At the foot end of an ankle strut, a spacer is clamped with 10 kN between a steel eye and a steel screw, and must also trap the end of a rubber bellows without the rubber carrying any of that force. With the eye's shoulder as datum, the eye has a Ø12.2 foot 0.7 mm high that widens as a cone below, and an M8 shank that flares to Ø9.6 at the shoulder; the screw's Ø12.97 head, whose threaded bore opens to Ø8.6, bears at 2.5 mm, and a loose washer of Ø19.6, bore Ø11.8, fills the space from 1.5 to 2.5. The bellows is 0.8 thick, with a bead from radius 7.5 to 8.9 that hangs 1.5 below the washer; sweat and salt reach the joint, and the yearly need is 1,500.

Two force paths have to stay apart. A central hub of Ø11.6 passes through the washer and takes the screw's force straight to the eye, while the washer, held down by the screw's head, only presses the rubber.

The hub's top bears 10,000 / 37 = 270 MPa, or 338 when tightening scatter adds a quarter, so the collar is turned from 7075-T6. Its Ø8.5 hole opens to Ø10.0 at the eye, clearing the shank's flare by 0.2 a side when centred; contact there would spoil a highly stressed radius.

Round the hub a groove from radius 7.5 to 9.0 takes the bead with 0.1 to spare. The rim outside it lies 0.64 mm below the washer, which squeezes the 0.8 wall by a fifth. The height of the metal sets that squeeze, whatever the tightening torque.

A skirt 0.9 deep with a Ø12.4 bore centres the collar on the eye's foot, but only to within 0.1 mm, which would use up all the clearance of a Ø9.8 mouth at the flare. The Ø10.0 mouth keeps 0.1 at the worst, and the face on the eye then bears 12,500 / 38 = 329 MPa with the scatter, still less than the hub's top.

Between the stainless steel of eye and screw, sweat and salt would eat bare 7075, and the clamp force would go with it. So the collar is anodised and sealed all over after turning, about 10 µm thick. Half of that film grows outward, which takes only 0.01 off the skirt's bore, and the eye's foot still enters freely.

CAD program (CadQuery, mm):

```python
"""Collar, of aluminium 7075-T6, anodised and sealed all over after turning."""

from math import cos, radians
import cadquery as cq

FIT = 0.05  # play under the washer, beside the hub
EDGE = 0.3  # lead-in chamfers
ROOM = 0.1  # round the bead and the shank's flare
SEAT_PLAY = 0.1  # how far off centre the skirt lets the collar sit on the eye's foot
WAIST_D = 6
FLARE_R, FLARE_ANGLE, BLEND_R = 3, 60, 0.6
FLARE_D = WAIST_D + 2 * (FLARE_R - (FLARE_R - BLEND_R) * cos(radians(FLARE_ANGLE)))
SHANK_WAY_D, WAY_MOUTH_D = 8.5, FLARE_D + 2 * (ROOM + SEAT_PLAY)  # the shank's hole; its countersink clears the flare, even off centre
BELLOWS_WALL = 0.8
LOW_BEAD_R, BEAD_W, BEAD_DEPTH, SQUEEZE = 7.5, 1.4, 1.5, 0.2  # the wall beside the lower bead is squeezed by a fifth
COLLAR_D, COLLAR_SKIRT, COLLAR_WEB, COLLAR_SEAT_D = 19.6, 0.9, 1.5, 12.4  # the eye's foot centres it
COLLAR_HUB_D = 11.6  # the screw bears on it, in line with its own neck
WASHER_T = 1

WAY_CHAMFER = (WAY_MOUTH_D - SHANK_WAY_D) / 2
COLLAR_RIM, COLLAR_TOP = COLLAR_WEB - (1 - SQUEEZE) * BELLOWS_WALL, COLLAR_WEB + WASHER_T
COLLAR_OUTSIDE = [(COLLAR_HUB_D / 2 - EDGE, COLLAR_TOP), (COLLAR_HUB_D / 2, COLLAR_TOP - EDGE), (COLLAR_HUB_D / 2, COLLAR_WEB - FIT), (LOW_BEAD_R, COLLAR_WEB - FIT),
                  (LOW_BEAD_R, COLLAR_WEB - BEAD_DEPTH - ROOM), (LOW_BEAD_R + BEAD_W + ROOM, COLLAR_WEB - BEAD_DEPTH - ROOM), (LOW_BEAD_R + BEAD_W + ROOM, COLLAR_RIM),
                  (COLLAR_D / 2, COLLAR_RIM), (COLLAR_D / 2, -COLLAR_SKIRT)]
COLLAR_INSIDE = [(COLLAR_SEAT_D / 2 + EDGE, -COLLAR_SKIRT), (COLLAR_SEAT_D / 2, EDGE - COLLAR_SKIRT), (COLLAR_SEAT_D / 2, 0),
                 (WAY_MOUTH_D / 2, 0), (SHANK_WAY_D / 2, WAY_CHAMFER), (SHANK_WAY_D / 2, COLLAR_TOP)]

profile = (
    cq.Sketch()
    .polygon(COLLAR_OUTSIDE + COLLAR_INSIDE + COLLAR_OUTSIDE[:1])
    .vertices(">X and <Y")
    .fillet(0.5)
    .reset()
)

collar = cq.Workplane("XZ").placeSketch(profile).revolve(360, (0, 0, 0), (0, 1, 0))

result = collar
```
